A stepper hangs under the top plate of a router's vertical slide and needs a cover that also takes the slide's cables. Datum: centre line, rear face, underside of the top plate.

- Motor: 56.4 mm square, 82 mm long, centred 41 mm ahead of the rear face; its plug reaches 37 mm to the right.
- The steel top plate is 130 mm wide; the cover is welded to it. The slide's spine closes the front, 80 mm ahead.
- Right side, 38 mm down and 45 mm ahead: a cable chain's end, inner opening 30 × 13 mm, on two M4 18 mm apart, 14.5 mm higher.
- Back, 38 mm down: a mains socket on two M4 80 mm apart, with a 14 mm cable spigot 20 mm right of centre. Unplugging pulls about 50 N.
- Earth screw M4 on the right side, 9 mm down, 10 mm ahead.
- Another motor passes 119 mm down.

Yearly need: 60.

Top and front are already closed by neighbours, so a channel with a back and two sides is enough. I fold it from one 2 mm DC01 blank, a steel that bends and welds well. It is 130 mm wide to match the top plate and 79 deep, which stops 1 mm short of the spine. At the full 80 there would be no gap: a side folded 0.3 mm too deep, or the coating alone, would push against the spine and hold the top plate out of place. That fold and 0.1 mm of coating on each of the two faces take 0.5 mm; the other 0.5 mm is for the box's position when it is welded. At 92 mm high it covers the 82 mm motor and stays 27 mm above the other motor. The bottom is open.

The right wall has a 28 × 14 mm window for the cables, with two M4 clinch nuts above it for the chain's end. The back has a 15 mm hole for the socket's spigot and two more clinch nuts, which hold against the pull of the plug in a sheet too thin to tap well. A 4.5 mm hole takes the earth screw.

It is powder coated after welding, together with the plate above. The inner face round the earth hole is masked, 12 mm across, so that the earth lug lies on bare steel.

CAD program (OpenSCAD, mm):

```openscad
/*
Motor box. A channel round the Z motor, MIG welded under the top plate; the chain enters by its right wall, and the router's socket sits on its back.

x runs right from the centre line, y up, with the top plate's underside at 584, and z forward from the rear face.
DUCT_Y, BACK_Y, BOX_REAR and the first figure of BOX_EARTH are the machine's own depths, which grow to the rear; the rear face lies at 478.
*/

$fn = 96;

SKIN = 2;  // covers
PLATE = 10;  // the slide's spine
SPINE_GAP = 1;  // between the sides and the spine, for folding, coating and welding
CLEAR_4 = 4.5;
CLINCH_4 = 5.4;  // self-clinching nut: hole
DUCT_Y = 433;
SLIDE_W = 130;
SLIDE_TOP = 584;
BACK_Y = 388;
BOX_REAR = 478;
BOX_HEIGHT = 92;
BOX_CHAIN_Z = 546;
BOX_WINDOW = [28, 14];
BOX_EARTH = [468, 575];
SOCKET_PITCH = 80;
SOCKET_ENTRY = [20, 14];
CHAIN_PITCH = 18;
CHAIN_FLANGE_SCREW = 14.5;
eps = 0.01;

// Two points about a centre, on a line along x.
function pair(centre, pitch) = [for (s = [-1, 1]) centre + [s * pitch / 2, 0]];

BOX_CHAIN_SCREWS = pair([DUCT_Y, BOX_CHAIN_Z + CHAIN_FLANGE_SCREW], CHAIN_PITCH);
SOCKET_SCREWS = pair([0, BOX_CHAIN_Z], SOCKET_PITCH);

bend = 2 * SKIN;
depth = BOX_REAR - BACK_Y - PLATE - SPINE_GAP;

// A rectangle standing on y = 0, with its two lower corners rounded.
module trough(w, h, r) {
    hull() {
        for (s = [-1, 1])
            translate([s * (w / 2 - r), r]) circle(r);
        translate([-w / 2, r]) square([w, h - r]);
    }
}

// Section of the folded sheet, with an inside radius of one thickness.
module channel_section() {
    difference() {
        trough(SLIDE_W, depth, bend);
        translate([0, SKIN])
            trough(SLIDE_W - 2 * SKIN, depth, bend - SKIN);
    }
}

module back_holes() {
    for (p = SOCKET_SCREWS)
        translate(p) circle(d = CLINCH_4);
    translate([SOCKET_ENTRY[0], BOX_CHAIN_Z])
        circle(d = SOCKET_ENTRY[1] + 1);
}

// Openings in the right wall, drawn with x up the box and y forward.
module wall_holes() {
    translate([BOX_CHAIN_Z, BOX_REAR - DUCT_Y])
        offset(r = 4)
            square([BOX_WINDOW[1] - 8, BOX_WINDOW[0] - 8], center = true);
    for (p = BOX_CHAIN_SCREWS)
        translate([p[1], BOX_REAR - p[0]]) circle(d = CLINCH_4);
    translate([BOX_EARTH[1], BOX_REAR - BOX_EARTH[0]])
        circle(d = CLEAR_4);
}

difference() {
    translate([0, SLIDE_TOP, 0])
        rotate([90, 0, 0])
            linear_extrude(BOX_HEIGHT) channel_section();
    translate([0, 0, -eps])
        linear_extrude(SKIN + 2 * eps) back_holes();
    translate([SLIDE_W / 2 - SKIN - eps, 0, 0])
        rotate([90, 0, 90])
            linear_extrude(SKIN + 2 * eps) wall_holes();
}
```
